- Inner frame of a power bank's hinged lid: surrounds the solar panel, holds the closing magnet and completes the hinge knuckle.
- Datum: x = 0 mid-hinge, y = 0 hinge axis, z = 0 underside of the shut unit; axis at z 15.
- Lid shell above: floor z 19.2, side lip 1.1 thick inside x −50, y −159 and y −6; they are bonded. The lip follows the notched corner, cut at 30° from (−50,−122.5) to x −35.5, and the front's slant beside it, from y −156.5 at x −35.5 to y −159 at x −10; it is open at the knuckle over x ±23.4. Pocket for the gate's stub 4.3 wide, 0.5 deep, at (−46.3,−70).
- Right side: the shell goes down to z 10.3; its inside has radius 9.2 about z 10 and ends at x 46.55, stepped in to 46.25 from y −151.4 to −13.6. The base's shoulder within has radius 7 about z 10 and ends at x 45.
- Panel x −43.4 to 35.9, y −150.8 to −10.6, one corner notched, bonded to the shell, face at z 17.5; it must not touch the base.
- Base: face z 17; recess 24 x 7.4 centred on (3,−156), floor z 15.8; its magnet's top is at z 14.8, (3,−154.9).
- Lid magnet 20 x 3 x 2.
- Two panel leads, 0.7 diameter, run from the panel's back at x −15.5 into the knuckle and out through the left pin.
- Knuckle x ±24.6, radius 5; pins 5 diameter; ring seats 7.2 diameter, 3.8 wide, at x ±20.9.
- Screws 1.7 at x ±13, heads 3.2, seated at z 12.
- Friction torque 230 N mm, splashes, V-0. Yearly need 50,000.

The panel is bonded to the shell, so this piece can be an open frame only 2 mm thick, from z 17.2 to 19.2. Its face stands 0.3 mm beyond the panel and keeps the panel off the base. PC-ABS V-0 bonds well to a shell of the same plastic. Along the right side the frame also has a skirt, which curves down inside the shell to z 10.3 and thins to 0.95 mm at its edge.

At the free end a tab of 23 x 5 mm, 1.2 mm high, drops into the base's recess. The magnet lies in a pocket behind it, which brings the two magnets within 2.3 mm of each other and leaves no opening on the face. The pocket is 2.15 mm deep: in one only as deep as the magnet, 2 mm, glue under it or a thick magnet would hold the bond to the shell open. The extra 0.15 mm takes a magnet 0.1 mm over size on 0.05 mm of glue, and leaves 1.05 mm of plastic below the pocket.

The lower half of the knuckle belongs to this piece. Split on the axis, its bearings and ring seats mould without slides. Two screws enter from below through counterbored posts and pull it against the shell, which squeezes the friction rings. The rest of the knuckle is hollow for the leads, with a groove in the frame that leads them there. The gate is on the back, out of sight.

The model, in CadQuery:

```python
"""Lid bezel."""

import math
import cadquery as cq

LEFT = -50
RIGHT = 47.5
FRONT = -159
NOTCH_X, NOTCH_Y, NOTCH_ANGLE = -35.5, -122.5, 30
FACET_X, FACET_ANGLE = -10, 5.5
SPLIT = 10
TOP = 21
SHOULDER_X = 45
PLAY = 0.1
DRAFT = 1
SHUT_OFF = 4
TAB_X, TAB_Y, TAB_W, TAB_D, TAB_H, TAB_R = 3, -155, 23, 5, 1.2, 0.4
MAGNET = (20, 3, 2)
MAGNET_ROOM = 0.15  # for glue under the magnet and for a thick one, so that the bond to the shell closes
MAGNET_Y = TAB_Y + 0.1
AXIS_Z = 15
BARREL_R = 5
KNUCKLE_X = 24.6
LID_FACE, LID_REAR, LID_FLOOR, SKIRT, LID_LIP = 17.2, -6, 19.2, 10.3, 1.1
NECK_X = 23.3
JOG, JOG_L = 0.3, 7.5  # step in the skirt's seam, and how far from the lid's ends
BULKHEAD_X = 18
BARREL_WALL = 1.7
PIN_D = 5
RING_SEAT = 7.2
RING_X = 20.9
RING_ROOM = 3.8
PANEL_LEFT, PANEL_RIGHT, PANEL_FRONT, PANEL_REAR = -43.4, 35.9, -150.8, -10.6
PANEL_NOTCH_X = -30.4
PANEL_NOTCH_Y = -120
PANEL_R = 1.5
PANEL_GAP = 0.35
PAD_X = -15.5
CLEAR = 2
COUNTERBORE = 3.5
KNUCKLE_SEAT = 12
UNDER_HEAD = 1.2
KNUCKLE_SCREWS = [(-13, 0), (13, 0)]
FAR = 200


def tan(angle):
    return math.tan(math.radians(angle))


def notched(left, right, front, rear, notch_x, notch_y):
    """The plan of housing and panels: one corner notched, the front faceted beside it."""
    return [(left, rear), (left, notch_y), (notch_x, notch_y - (notch_x - left) * tan(NOTCH_ANGLE)),
            (notch_x, front + (FACET_X - notch_x) * tan(FACET_ANGLE)), (FACET_X, front), (right, front), (right, rear)]


LID = notched(LEFT, RIGHT + 2, FRONT, LID_REAR, NOTCH_X, NOTCH_Y)
PANEL = notched(PANEL_LEFT, PANEL_RIGHT, PANEL_FRONT, PANEL_REAR, PANEL_NOTCH_X, PANEL_NOTCH_Y)


def rect(x0, x1, y0, y1):
    return [(x0, y0), (x1, y0), (x1, y1), (x0, y1)]


def around(x, y, w, d):
    return rect(x - w / 2, x + w / 2, y - d / 2, y + d / 2)


def slab(points, z0, z1, grow=0, r=0, angle=DRAFT):
    """An outline, grown and rounded, from z0 to z1; it narrows toward z1 by the angle."""
    if angle < 0 and not r:
        # Drawn from the wide end, so that the corners stay sharp
        return slab(points, z1, z0, grow + abs(z1 - z0) * tan(-angle), angle=-angle)
    outline = cq.Wire.makePolygon([cq.Vector(x, y, z0) for x, y in points], close=True)
    if grow:
        outline = outline.offset2D(grow, "intersection")[0]
    if r:
        outline = outline.fillet2D(r, outline.Vertices())
    return cq.Workplane("XY").add(outline).toPending().extrude(z1 - z0, taper=angle)


def side(r, x):
    """The product's section: 2 r thick about the seam, ending in a half round at x."""
    return (cq.Workplane("XZ", origin=(x - r - FAR / 2, FAR, SPLIT))
            .slot2D(FAR + 2 * r, 2 * r).extrude(2 * FAR))


def post(places, d, z0, z1, angle=DRAFT):
    """Round bosses or cores of diameter d at z0, narrowing toward z1."""
    part = (cq.Workplane("XZ")
            .polyline([(0, z0), (d / 2, z0), (d / 2 - abs(z1 - z0) * tan(angle), z1), (0, z1)]).close()
            .revolve(360, (0, 0, 0), (0, 1, 0)).val())
    return cq.Workplane("XY").pushPoints(places).eachpoint(lambda loc: part.moved(loc), combine=True)


def journal(d, x0, x1):
    """A round on the hinge's axis, between x0 and x1."""
    return cq.Workplane("YZ", origin=(x0, 0, AXIS_Z)).circle(d / 2).extrude(x1 - x0)


def knuckle_room():
    """What lies above the split of the middle knuckle, behind the lid's face."""
    return slab(rect(-KNUCKLE_X - 2, KNUCKLE_X + 2, -BARREL_R, BARREL_R + 2), AXIS_Z, TOP + 5, angle=-SHUT_OFF)


def lid_seat():
    """The bezel's outside."""
    seam = RIGHT - LID_LIP - PLAY
    # The notched plan as two convex outlines: right of the notch, and behind it
    main = [(NOTCH_X, LID_REAR)] + LID[3:]
    behind = LID[:2] + [(FACET_X, NOTCH_Y - (FACET_X - LEFT) * tan(NOTCH_ANGLE)), (FACET_X, LID_REAR)]
    neck = slab(rect(-NECK_X, NECK_X, -10, -BARREL_R + 1), LID_FACE, TOP, angle=0.6).cut(knuckle_room())
    return (slab(main, SPLIT, TOP, -LID_LIP - PLAY, angle=0.6)
            .union(slab(behind, SPLIT, TOP, -LID_LIP - PLAY, angle=0.6))
            .union(neck)
            .intersect(side(LID_FLOOR - SPLIT, seam + JOG / 2))
            .cut(slab(rect(seam - JOG / 2, FAR, FRONT + JOG_L, LID_REAR - JOG_L), SPLIT, TOP, angle=-DRAFT)))


r = BARREL_R - BARREL_WALL

# The room that the shut lid leaves for the base, and the panel's opening
bezel = (lid_seat()
         .cut(side(LID_FACE - SPLIT, SHOULDER_X + 2 * PLAY))
         .cut(cq.Workplane("XY").box(2 * FAR, 2 * FAR, SKIRT, centered=(True, True, False)))
         .cut(slab(PANEL, LID_FLOOR, AXIS_Z, PANEL_GAP, PANEL_R, -DRAFT)))

# Tab at the free end
tab = slab(around(TAB_X, TAB_Y, TAB_W, TAB_D), LID_FACE, LID_FACE - TAB_H, r=0.8, angle=SHUT_OFF)
bezel = bezel.union(tab.faces("<Z").edges().fillet(TAB_R))

# Lower half of the middle knuckle, and the wall that carries it
knuckle = (journal(2 * BARREL_R, -KNUCKLE_X - 1, KNUCKLE_X + 1)
           .intersect(slab(rect(-KNUCKLE_X, KNUCKLE_X, -10, 10), AXIS_Z, 0, angle=0.6)))
wall = (cq.Workplane("YZ", origin=(-BULKHEAD_X, 0, 0))
        .polyline([(-BARREL_R, AXIS_Z), (-r - 0.2, AXIS_Z), (-r - 0.3, LID_FLOOR - 0.6), (-BARREL_R - 0.5, LID_FLOOR),
                   (-BARREL_R - 0.5, LID_FACE), (-BARREL_R - (LID_FACE - AXIS_Z) * tan(SHUT_OFF), LID_FACE)])
        .close().extrude(2 * BULKHEAD_X)
        .intersect(slab(rect(-BULKHEAD_X, BULKHEAD_X, -10, 10), AXIS_Z, TOP, -2 * PLAY)))
bezel = bezel.union(knuckle).union(wall)

# The hollow of the knuckle's lower half, the leads' groove and the magnet's pocket
hollow = (journal(2 * r, -KNUCKLE_X, KNUCKLE_X)
          .intersect(slab(rect(-BULKHEAD_X, BULKHEAD_X, -10, 10), AXIS_Z + 1, 0))
          .cut(post(KNUCKLE_SCREWS, COUNTERBORE + 2.2, KNUCKLE_SEAT + UNDER_HEAD, SPLIT, -DRAFT)))
bezel = (bezel.cut(hollow)
         .cut(slab(rect(PAD_X - 1.5, PAD_X + 1.5, PANEL_REAR - 1, 0), LID_FACE + 0.95, TOP, angle=-SHUT_OFF))
         .cut(slab(around(TAB_X, MAGNET_Y, *MAGNET[:2]), LID_FLOOR - MAGNET[2] - MAGNET_ROOM, TOP, PLAY, angle=0)))

# Bearings of the pins and seats of the friction rings
bores = (journal(PIN_D + 2 * PLAY, BULKHEAD_X - 1, KNUCKLE_X + 0.5)
         .union(journal(RING_SEAT, RING_X - RING_ROOM / 2, RING_X + RING_ROOM / 2)))
bezel = bezel.cut(bores).cut(bores.rotate((0, 0, 0), (0, 0, 1), 180))

bezel = (bezel.cut(post(KNUCKLE_SCREWS, COUNTERBORE, KNUCKLE_SEAT, SPLIT - 1, -3))
         .cut(post(KNUCKLE_SCREWS, CLEAR, KNUCKLE_SEAT, AXIS_Z, 0)))

result = bezel
```
